Inside a pulse fixture, a wall must part the water joints at the rear from 800 V terminals in front. It goes in last, from below, when head and hoses are already in place.

Measure x from the housing's middle and depth from the roof plate's underside. The side walls have upright grooves 4.5 mm wide, with their floors at x ±77. The floor plate is 55 mm down. Between x -55 and 55 it has a sump 2 mm deeper, which starts 5 mm in front of the wall and leads leaks out at the rear. Two things cross the wall's plane. A cooling block hangs from the roof, x -10 to 70 and 16 mm deep. Two 6 mm hoses pass at x -55 and -47, with their centres 8 mm deep; their jackets mustn't chafe.

The wall carries no load but splashes. It should be made without tooling; 60 a year.

Because the wall comes up from below past finished work, every passage must be open at its top edge. It has two notches. The one for the cooling block is 82 mm wide and 17 mm deep from the roof, 1 mm clear on each side and below. The hoses share one of 18 x 13 mm, which leaves 2 mm beside and below them. Both depths count from the sheet's own top edge, because that edge ends up against the roof plate.

Left open, the notches wouldn't keep water out: a leaking joint could wet the live side through the 1 mm round the block and the 2 to 5 mm round the hoses. The hoses could also sag onto the routed glass edge and chafe. So once the wall is in, and before the floor plate goes on, both gaps are filled from the wall's rear side with neutral-cure silicone, a paste that doesn't run and gives off no acid to attack copper or aluminium. Until it sets, the housing stays upside down, so that the sheet rests against the roof plate, and the hoses are held clear of the edge. The silicone then keeps them there. To take the wall out again, it has to be cut.

The sheet is 4 mm G10: it insulates, doesn't mind water, and stays stiff in the strip beside the block, which is only 5.75 mm wide. It measures 153.5 x 54.5 mm, 0.5 mm less than the room between groove floors and between plates, so it slides without force. Fixed against the roof plate, it ends 0.5 mm above the floor plate at its two ends and 2.5 mm above the sump, where water drains to the rear.

Outline and notches are routed in one go. The notches' inside corners have a 2.5 mm radius, which a 5 mm cutter can make.

CAD program (CadQuery, mm):

```python
"""Partition. x counts from the housing's middle, y upward from the sheet's middle; the top edge, at y = 27.25, rests against the roof plate."""

import cadquery as cq

WIDTH = 160
WALL_H = 55
HEAD_X = 30
GROOVE, PLAY = 3, 0.5  # depth of the side walls' grooves; the play takes the sheet's tolerance
END_T = 4
SIDE_T = 6
PANEL_H = WALL_H - PLAY
PARTITION_L = WIDTH - 2 * (SIDE_T - GROOVE) - PLAY
NOTCH_R = 2.5
FLANGE_L = 80
FLANGE_T = 16
NOTCHES = [(HEAD_X, FLANGE_L + 2, FLANGE_T + 1), (-51, 18, 13)]  # x, width, depth: flange and hoses in the partition, sealed with silicone

panel = cq.Workplane("XY").box(PARTITION_L, PANEL_H, END_T)
for x, width, depth in NOTCHES:
    notch = (
        cq.Workplane("XY", origin=(x, PANEL_H / 2, 0))
        .box(width, 2 * depth, END_T)
        .edges("|Z")
        .fillet(NOTCH_R)
    )
    panel = panel.cut(notch)

result = panel
```
